Please design the panel of the tailgate for a carrier's tipping load bay. It opens downward by hand until it hangs level with the floor.

Origin: floor surface, centre line. Shut, the panel lies against the rear ends of the bay's side walls, which are 2.5 mm thick and whose outer faces are 390 mm out. Upright tubes begin there on both sides, so nothing may reach past them. The bay is 495 mm high. Four bolt-on hinges, centred 114 and 343 mm to either side, each take two M6 screws, 30 mm apart and 21 mm above the floor.

A stiffening tube along the top and two upright ribs near the sides will be welded on; they are aluminium. With the body tipped 25 degrees, a loose 150 kg load leans on the shut gate with 620 N. It works outdoors. One per carrier, 20 a year.

The tube and the ribs give the gate its frame, so the panel only has to span between the hinges and the top. Spread over it, 620 N is 1.6 kPa. Taken as a strip 488 mm high, held at top and bottom, a 2.5 mm sheet sees 47 MPa. That is modest for 5052-H32, even allowing for softening near the welds.

Aluminium also suits the hand that lifts it: the panel weighs about 2.5 kg, and it welds directly to tube and ribs. It is laser-cut flat, with the hinge holes in the same cut, at 6.6 mm for M6.

The width is 778 mm. That leaves 1 mm to the upright tube on each side, while the panel still overlaps the end of each wall by 1.5 mm and so stops against it. It begins 3 mm above the floor, so that it can swing without scraping, and ends at 491 mm, just below the top of the bay.

CAD program (CadQuery, mm):

```python
"""Gate."""

import cadquery as cq

SIDES = (-1, 1)
CLEAR = {3: 3.4, 4: 4.5, 5: 5.5, 6: 6.6, 8: 9, 10: 11, 12: 13.5}  # clearance holes, ISO 273
SHEET_T = 2.5
SEAM_GAP = 3
HINGE_HOLES = (19, 15)
GATE_HINGE_XS = (-343, -114, 114, 343)
GATE_HINGE_W = 2
GATE_X, GATE_H = 389, 491


def hinge_holes(along, across):
    return [(a + s * HINGE_HOLES[1], across) for a in along for s in SIDES]


gate = (
    cq.Workplane("XY")
    .moveTo(0, (SEAM_GAP + GATE_H) / 2)
    .rect(2 * GATE_X, GATE_H - SEAM_GAP)
    .pushPoints(hinge_holes(GATE_HINGE_XS, GATE_HINGE_W + HINGE_HOLES[0]))
    .circle(CLEAR[6] / 2)
    .extrude(SHEET_T)
)

result = gate
```
